A heated water bath under a food pan is emptied every evening through a plug in its floor. Design the threaded seat for that plug.

- The bath's floor is 1.2 mm stainless sheet with a 14.2 mm hole.
- The plug is M10 × 1 with 8 mm of thread. It is screwed in from below and seals on a flat face under its 14 mm hexagon.
- The bath must drain completely, so nothing may stand above the floor's upper side.
- Water stands up to 71 mm deep, at up to 90 °C.
- The joint to the floor must stay tight and leave no gap where dirt collects.
- Quantity: 150 a year.

The floor is far too thin to hold a thread: 1.2 mm is little more than one turn of M10 × 1. The boss adds 8 mm below it.

It is turned from stainless 304, which welds to the bath. The body is 20 mm across, so its lower face gives the plug's seal a flat seat wider than the hexagon. Above it a 14 mm spigot enters the 14.2 mm hole and centres the boss for welding. That leaves a gap of 0.1 mm all round, which the spigot's 0.3 mm chamfer widens to 0.4 mm at the top. The weld therefore runs all round on the water side, fills this groove and is ground flush with the floor; a weld from below alone would leave it open to dirt.

The spigot is 1.2 mm long, equal to the sheet, so it ends flush and the last water runs out. The M10 × 1 thread goes right through, 9.2 mm in all, and takes the plug's full 8 mm. A 0.5 mm chamfer breaks the outer lower edge.

The model, in FreeCAD:

```python
"""Drain boss."""

import FreeCAD as App
import Part
from FreeCAD import Vector

SKIN = 1.2


def turn(*corners):
    """Revolves a half section about z. A corner is (diameter, z) or (diameter, z, chamfer)."""
    ring_ = [Vector(c[0] / 2, 0, c[1]) for c in corners]
    points = []
    for k, corner in enumerate(corners):
        here, sides = ring_[k], (ring_[k - 1], ring_[(k + 1) % len(ring_)])
        points += [here + (side - here).normalize() * corner[2] for side in sides] if len(corner) > 2 else [here]
    section = Part.Face(Part.makePolygon(points + points[:1]))
    return section.revolve(Vector(0, 0, 0), Vector(0, 0, 1), 360)


boss = turn((10, -8), (20, -8, 0.5), (20, 0), (14, 0), (14, SKIN, 0.3), (10, SKIN))  # M10 x 1

result = boss
Part.show(result)
```
